The glass of a small lamp must stay held when the oil vessel is unscrewed, yet the owner must be able to change it at home. This part holds it from below. Heights are from the underside of the frame's collar.

- The collar has an M40 x 1 thread inside, open from below.
- The glass is a tube, 35 mm outside with a 2 mm wall. Its lower end is at 13.45 mm.
- Under it goes a felt washer, 35.6 mm outside, 29.5 mm inside and 0.85 mm thick when squeezed.
- The glass must not touch metal.
- The vessel's threaded neck rises to 7 mm when the lamp is shut.
- The burner, its control wire and the wire's guide tube, up to 13.6 mm from the axis, pass through the middle whenever the lamp is opened.
- It is tightened from below, with fingertips or any flat bar.

The collar's thread can do the clamping, so this is a threaded ring that the owner turns from below. The washer's underside is at 12.6 mm and the vessel's neck stops at 7 mm, which leaves 5.6 mm. The ring's threaded body takes 5 mm of it.

A lip rises 2 mm above the seat, 38.5 mm outside and 36 mm inside. It keeps the washer in place and leaves 0.5 mm round the glass. The 29.5 mm bore matches the washer's and clears the guide tube by over 1 mm.

Two notches in the underside, 6 mm wide and 2.5 mm deep, take fingertips or a bar. They span 36.5 mm, so they end about 1 mm inside the thread's root and leave the thread whole.

It is turned from thick C360 brass tube, with 0.7 mm chamfers to start the thread, and the notches are milled.

The model, in OpenSCAD:

```openscad
// Glass ring; heights from its own underside, which sits 7.6 mm above the collar's.

$fn = 96;

FRAME_THREAD = 40;
LEAD_IN = 0.7;
LIGHT_BORE = 29.5;
CUP_D = 38.5;
CUP_BORE = 36;
GLASS_RING_H = 5;
LIP_H = 2;
// for two fingertips or a flat bar
NOTCH_W = 6;
NOTCH_SPAN = 36.5;
NOTCH_DEPTH = 2.5;

top = GLASS_RING_H + LIP_H;
eps = 0.01;

// A half section through these [diameter, height].
module half_section(places) {
    polygon([for (p = places) [p[0] / 2, p[1]]]);
}

module ring() {
    rotate_extrude()
        half_section([
            [LIGHT_BORE, 0],
            [FRAME_THREAD - 2 * LEAD_IN, 0],
            [FRAME_THREAD, LEAD_IN],
            [FRAME_THREAD, GLASS_RING_H - LEAD_IN],
            [CUP_D, GLASS_RING_H],
            [CUP_D, top],
            [CUP_BORE, top],
            [CUP_BORE, GLASS_RING_H],
            [LIGHT_BORE, GLASS_RING_H],
        ]);
}

module notch() {
    translate([0, 0, -eps])
        linear_extrude(NOTCH_DEPTH + eps)
            hull()
                for (side = [-1, 1])
                    translate([side * (NOTCH_SPAN - NOTCH_W) / 2, 0])
                        circle(d = NOTCH_W);
}

difference() {
    ring();
    notch();
}
```
